Enclose an outdoor robot's lower half; 200 a year, cheap tooling. Datum: floor under the steering axis, x sideways (both sides), y rearward, z up.

- Rests on a deck at z 473. M6 screws in 8.8 mm sleeves at (371, 740), (371, 1200); the hood's, in 12 mm sleeves, at (130, −134), (296, −48), (346, 120).
- Open: top, belly, side hatches y 285–666 to z 366, rear bin port x 325 to z 440, narrowing to x 312 at z 461.
- Clear: 254 mm wheels at y 935, outer face x 422; lifted brushes, z 266 at y −39.
- 24 mm sensors: front (x 177, z 371); sides (y −113, z 371), (y 263 and 851, z 406); tail (x 370, z 400). M10 contacts: tail (x 370, z 338).
- Light slots 360 × 17, z 420.5, facing 42° outboard, centred 157 off the axis.
- A 16 kg cover hinges on the tail, x 347 ± 18, M5. Its one latch rises through the waist on the left, at (358, 590); its M20 nut, 30 across flats, stands on the deck.

Limits: x 500, y −260 to 1450. Kerb knocks, sun, ±40 K.

A shell this large, at 200 a year, can't pay for injection tools. I rotationally mould it in HDPE as one closed hollow, which needs only a simple mould and takes knocks without cracking. A router then cuts the openings and slots, and a jig guides the drill for the round holes.

The wall is 5 mm, and the main edges are rounded to 15 mm so that it stays even. The sides lean in by 2°. The lower edge is 270 mm high at the nose, over the lifted brushes, and falls in an arch to 110 mm at the hatches. Past the rear wheels the sides swell to x 458.

HDPE grows by about 0.15 mm per metre and kelvin. The farthest screw lies 1.01 m from a still point at (0, 260), so it moves 6 mm in 40 K. Every waist screw therefore gets a slot that points at that spot; the rearmost give 6.6 mm each way.

The part in build123d (millimetres):

```python
"""Lower body."""

import math
from functools import cache
from build123d import *

SIDES = (1, -1)  # left, right
UP = (0, 0, 1)
REAR = (0, 1, 0)
FRONT = (0, -1, 0)
CLEAR = {3: 3.4, 4: 4.5, 5: 5.5, 6: 6.6, 8: 9, 10: 11}
WALL, EDGE_R, BODY_R = 5, 10, 15  # the edges are round enough for an even wall
WAIST_Z = 478
CREASE_Z = 517
ROOF_CORNER = (308, 292, 1066)
ROOF = [ROOF_CORNER[1:], (1120, 988)]
TAIL = [(1296, WAIST_Z), (1322, CREASE_Z), (1226, 886), ROOF[1]]
SILL_Z, SHOULDER_Z, BUMPER_Z = 110, 452, 270
BODY_X, BODY_LEAN, SHOULDER_IN = 446, 2, 44
BODY_FRONT, FRONT_R, CORNER_R, FLANK_R, FLANK_Y = -230, 1300, 100, 1050, 300
BODY_TAIL = [(1181, SILL_Z), (1382, 292), (1342, SHOULDER_Z), (1300, WAIST_Z)]
ARCH_Y, ARCH_FOOT_R = (-60, 372), 76
GROOVE_Z, GROOVE_DEPTH, GROOVE_R = 310, 10, 12
BULGE_Z, BULGE_R, BULGE_FOOT_R, BULGE_X = 156, 174, 222, 458
FLANGE_X, FLANGE_END, HEM = 356, 1262, 17  # the flanges that the router leaves
WAIST_WINDOW = [(190, -120), (285, -40), (345, 200), (FLANGE_X, 330)]
WINDOW_R, BELLY_END, BIN_PORT = 12, 1345, [(325, 200), (325, 440), (312, 461)]
HOOD_SCREWS = [(side * x, y) for side in SIDES for x, y in ((130, -134), (296, -48), (346, 120))]
BODY_SCREWS = [(side * 371, y) for side in SIDES for y in (740, 1200)]
LIMITER_D = 9
HOOD_LIMITER_D = 12
STILL_POINT, GROWTH = (0, 260), 0.006  # the shells slide on the steel, away from this point or toward it, by this share in 40 K of heat or frost
HATCH_Y = (285, 666)
HATCH_TOP = 366
CAM_LENGTH = 44
LENS_WAY = 42
LENS_Z = 420.5
LENS_ENDS = (-41, 355)
LENS_SLOT = (360, 17)
SONAR_D, SONAR_FRONT, SONAR_CORNER, SONAR_SIDE, SONAR_REAR = 24, (177, 371), (-113, 371), ((263, 406), (851, 406)), (370, 400)
CONTACT_Z = 338
CONTACT_STUD = 10
COVER_HINGE_X = 347
COVER_KNUCKLE = 6
COVER_LEAF_HOLE = (18, 20)
COVER_LATCH = (358, 590)
COVER_SHIFT = 25
WHEELBASE = 935


def both_sides(half):
    return [*half, *[(-x, y) for x, y in reversed(half)]]


def outline(points, radius=0, plane=Plane.XY):
    """A polygon with rounded corners."""
    with BuildSketch(plane) as sketch:
        Polygon(*points, align=None)
        if radius:
            fillet(sketch.vertices(), radius)
    return sketch.sketch


def facet(a, b, c):
    """The plane through three corners, facing out of the robot."""
    normal = (Vector(b) - Vector(a)).cross(Vector(c) - Vector(a)).normalized()
    return Plane(a, z_dir=normal if normal.dot(Vector(a) - Vector(0, 500, 600 if a[2] >= WAIST_Z else 300)) > 0 else -normal)


def across(a, b):
    """The plane through a line of the side view."""
    return facet((0, *a), (0, *b), (100, *a))


def other_side(plane):
    return Plane((-plane.origin.X, plane.origin.Y, plane.origin.Z), x_dir=(plane.x_dir.X, -plane.x_dir.Y, -plane.x_dir.Z), z_dir=(-plane.z_dir.X, plane.z_dir.Y, plane.z_dir.Z))


def faceted(part, planes, radius=EDGE_R):
    """The sharp core of a shell: what lies one edge radius inside these planes, on both sides of the robot."""
    for plane in planes:
        for face in (plane, other_side(plane)) if abs(plane.z_dir.X) > 1e-6 else (plane,):
            part = part.split(face.offset(-radius), Keep.BOTTOM)
    return part


def grown(core, inset, radius=EDGE_R):
    """A core with its rounded skin: the shell as its mould has it, or the room inside a wall."""
    return offset(core, radius - inset, mode=Mode.PRIVATE)


def body_plan(inset, z, back=0):
    """The lower body's outline from above, at height z: a bowed front, two corners, two flanks and straight sides."""
    front, flank = Vector(0, BODY_FRONT + FRONT_R), Vector(BODY_X - FLANK_R, FLANK_Y)
    a, b, span = FRONT_R - CORNER_R, FLANK_R - CORNER_R, (flank - front).length
    way, run = (flank - front) / span, (a * a - b * b + span * span) / (2 * span)
    corner = front + way * run + Vector(-way.Y, way.X) * math.sqrt(a * a - run * run)
    p, q = (corner + (corner - centre).normalized() * (CORNER_R - inset) for centre in (front, flank))
    with BuildSketch(Plane((0, back, z))) as plan:
        with BuildLine():
            RadiusArc((-p.X, p.Y), p, inset - FRONT_R)
            for side in SIDES:
                RadiusArc((side * p.X, p.Y), (side * q.X, q.Y), side * (inset - CORNER_R))
                RadiusArc((side * q.X, q.Y), (side * (BODY_X - inset), FLANK_Y), side * (inset - FLANK_R))
            Polyline((BODY_X - inset, FLANK_Y), (BODY_X - inset, 1500), (inset - BODY_X, 1500), (inset - BODY_X, FLANK_Y))
        make_face()
    return plan.sketch.face()


def lean(z):
    return (z - SILL_Z) * math.tan(math.radians(BODY_LEAN))


def under_arch(rise=0):
    """All that lies under the lower edge, in the side view: two arcs lead from the bumper down to the sill."""
    start, end = Vector(ARCH_Y[0], BUMPER_Z + rise), Vector(ARCH_Y[1], SILL_Z + rise)
    radii = (end - start).length ** 2 / (2 * (BUMPER_Z - SILL_Z))
    knee = end + (start - end) * (ARCH_FOOT_R - rise) / radii
    with BuildSketch() as below:
        with BuildLine():
            TangentArc(start, knee, tangent=(1, 0))
            TangentArc(end, knee, tangent=(-1, 0))
            Polyline(end, (1600, end.Y), (1600, -400), (-400, -400), (-400, start.Y), start)
        make_face()
    return below.sketch.face()


@cache
def lower_body(inset=0):
    slope = math.atan2(SHOULDER_IN, WAIST_Z - SHOULDER_Z)
    knee, top = SHOULDER_Z - BODY_R * math.tan(slope / 2), WAIST_Z - BODY_R
    below = Solid.extrude(Plane.YZ.offset(-600) * under_arch(BODY_R), (1200, 0, 0))
    core = Solid.make_loft([body_plan(BODY_R + lean(z) + step, z).outer_wire() for z, step in ((60, 0), (knee, 0), (top, (top - knee) * math.tan(slope)))], ruled=True)
    body = grown(faceted(core, [across(*line) for line in zip(BODY_TAIL, BODY_TAIL[1:])], BODY_R) - below, inset, BODY_R)
    with BuildPart() as swelling:  # over the rear wheel
        for x, radius in ((BODY_X - 14, BULGE_FOOT_R + 8), (BULGE_X, BULGE_R)):
            with BuildSketch(Plane.YZ.offset(x - BODY_R)):
                with Locations((WHEELBASE, BULGE_Z - 100)):
                    SlotCenterToCenter(200, 2 * radius - 6, rotation=90)
        loft()
    bulge = grown(swelling.part - below, inset, BODY_R)
    levels = ((BUMPER_Z + 6 - inset * 0.25, -4.5, 1), (GROOVE_Z - 5 + inset * 0.17, -3, GROOVE_DEPTH + 3 + inset * 0.15), (GROOVE_Z + 11 + inset * 0.27, -4.5, 1))  # the step over the bumper
    lip = Solid.make_loft([body_plan(inset + lean(z) + out, z, back).outer_wire() for z, out, back in levels], ruled=True)
    lip = lip.fillet(GROOVE_R + inset, [edge for edge in lip.edges() if abs(edge.center().Z - levels[1][0]) < 0.01 and edge.center().Y < 1400])
    groove = Solid.make_box(1000, 400, levels[2][0] - levels[0][0], Plane((-500, -300, levels[0][0]))) - lip
    return body + bulge + bulge.mirror(Plane.YZ) - groove


def spot(body, origin, way, across=None):
    """Where a line from outside meets a shell; z points out of it."""
    point, normal = min(body.find_intersection_points(Axis(origin, way)), key=lambda hit: (hit[0] - Vector(origin)).length)
    normal = normal if normal.dot(Vector(way)) < 0 else -normal
    across = Vector(across or (UP if abs(normal.Z) < 0.7 else REAR))
    return Plane(point, x_dir=across - normal * normal.dot(across), z_dir=normal).location


@cache
def sonar_spots():
    return [spot(lower_body(), origin, way) for side in SIDES for origin, way in (
        ((side * SONAR_FRONT[0], -600, SONAR_FRONT[1]), REAR), *[((side * 600, y, z), (-side, 0, 0)) for y, z in (SONAR_CORNER, *SONAR_SIDE)], ((side * SONAR_REAR[0], 1600, SONAR_REAR[1]), FRONT))]


@cache
def contact_spots():
    return [spot(lower_body(), (side * SONAR_REAR[0], 1600, CONTACT_Z), FRONT) for side in SIDES]


LENS_PLANE = Plane((0, 0, LENS_Z), x_dir=(math.cos(math.radians(LENS_WAY)), math.sin(math.radians(LENS_WAY)), 0), z_dir=(math.sin(math.radians(LENS_WAY)), -math.cos(math.radians(LENS_WAY)), 0))
TAIL_TUCK, TAIL_SHOULDER = across(*TAIL[:2]), across(*BODY_TAIL[2:])
COVER_AXIS = TAIL_TUCK.offset(COVER_KNUCKLE).intersect(TAIL_SHOULDER.offset(COVER_KNUCKLE)).intersect(Plane.YZ)


def leaf_places(face):
    """The cover's two hinges, standing on one of the faces that they join: origin on the pin, y along the leaf."""
    near, far = TAIL[:2] if face is TAIL_TUCK else (BODY_TAIL[3], BODY_TAIL[2])
    along = Vector(0, *far) - Vector(0, *near)
    return [Plane(COVER_AXIS + Vector(side * COVER_HINGE_X, 0, 0), x_dir=along.cross(face.z_dir), z_dir=face.z_dir).location for side in SIDES]


def leaf_screws(face):
    return [place * Pos(x, COVER_LEAF_HOLE[1], -COVER_KNUCKLE) for place in leaf_places(face) for x in (-COVER_LEAF_HOLE[0], COVER_LEAF_HOLE[0])]


def growth_slots(points, width):
    """Seen from above: each lies along the way that the shell grows there."""
    with BuildSketch() as slots:
        for point in points:
            way = Vector(point) - Vector(STILL_POINT)
            with Locations(point):
                SlotCenterToCenter(math.ceil(2 * GROWTH * way.length), width, rotation=math.degrees(math.atan2(way.Y, way.X)))
    return slots.sketch.faces()


def notch(x, y, half, ahead, behind):
    """In the edge of a flange, round something that stands at x, y."""
    return outline([(x + across, y + along) for across, along in ((-40, -ahead), (half, -ahead), (half, behind), (-40, behind))] if x > 0 else
                   [(x + across, y + along) for across, along in ((-half, -ahead), (40, -ahead), (40, behind), (-half, behind))], WINDOW_R)


LATCH_NOTCH = (*COVER_LATCH, 20, 20 + COVER_SHIFT, CAM_LENGTH + 2 - COVER_SHIFT)


def waist_window(end):
    return outline(both_sides([*WAIST_WINDOW, (FLANGE_X, end)]), WINDOW_R).face()


def body_window():
    return (waist_window(FLANGE_END) + notch(*LATCH_NOTCH)).face()


def belly_window():
    with BuildSketch() as window:
        add(body_plan(HEM, 0))
        split(bisect_by=Plane.XZ.offset(-BELLY_END), keep=Keep.TOP)
        fillet(window.vertices().group_by(Axis.Y)[-1], WINDOW_R)
    return window.sketch.face()


def hatch_window(gap=0):
    """In the side view."""
    return outline([(HATCH_Y[0] + gap, 60), (HATCH_Y[1] - gap, 60), (HATCH_Y[1] - gap, HATCH_TOP - gap), (HATCH_Y[0] + gap, HATCH_TOP - gap)], WINDOW_R - gap).face()


def bin_window():
    """In the view from the front."""
    return outline(both_sides(BIN_PORT), WINDOW_R / 2 + 1).face()


def lens_slot(length=0, height=0):
    """The slot of a light, larger by so much, in the plane that faces its corner."""
    with BuildSketch() as slot:
        with Locations((sum(LENS_ENDS) / 2, 0)):
            RectangleRounded(LENS_SLOT[0] + length, LENS_SLOT[1] + height, 6 + height / 2)
    return slot.sketch.face()


def through(plane, face, start, end):
    """The room that a cutter clears along the plane's normal."""
    return Solid.extrude(plane.offset(start) * face, plane.z_dir * (end - start))


def wall_holes(diameter, places):
    with Locations(*places):
        Cylinder(diameter / 2, 2 * WALL + 4, mode=Mode.SUBTRACT)


def waist_slots(points, width):
    add([through(Plane.XY, slot, WAIST_Z - WALL - 1, WAIST_Z + WALL + 1) for slot in growth_slots(points, width)], mode=Mode.SUBTRACT)


with BuildPart() as body:
    add(lower_body())
    add(lower_body(WALL), mode=Mode.SUBTRACT)
    add(through(Plane.XY, body_window(), WAIST_Z - 2 * WALL, WAIST_Z + 1), mode=Mode.SUBTRACT)
    add(through(Plane.XY, belly_window(), 0, BUMPER_Z + 2 * WALL), mode=Mode.SUBTRACT)
    add(through(Plane.XZ, bin_window(), -1400, -BODY_TAIL[-1][0]), mode=Mode.SUBTRACT)
    for window in (through(Plane.YZ, hatch_window(), BODY_X - HEM - 8, BULGE_X), through(LENS_PLANE, lens_slot(), 0, 600)):
        add([window, window.mirror(Plane.YZ)], mode=Mode.SUBTRACT)
    wall_holes(SONAR_D, sonar_spots())
    wall_holes(CLEAR[CONTACT_STUD], contact_spots())
    wall_holes(CLEAR[5], leaf_screws(TAIL_SHOULDER))
    waist_slots(HOOD_SCREWS, HOOD_LIMITER_D + 1)
    waist_slots(BODY_SCREWS, LIMITER_D)

result = body.part
```
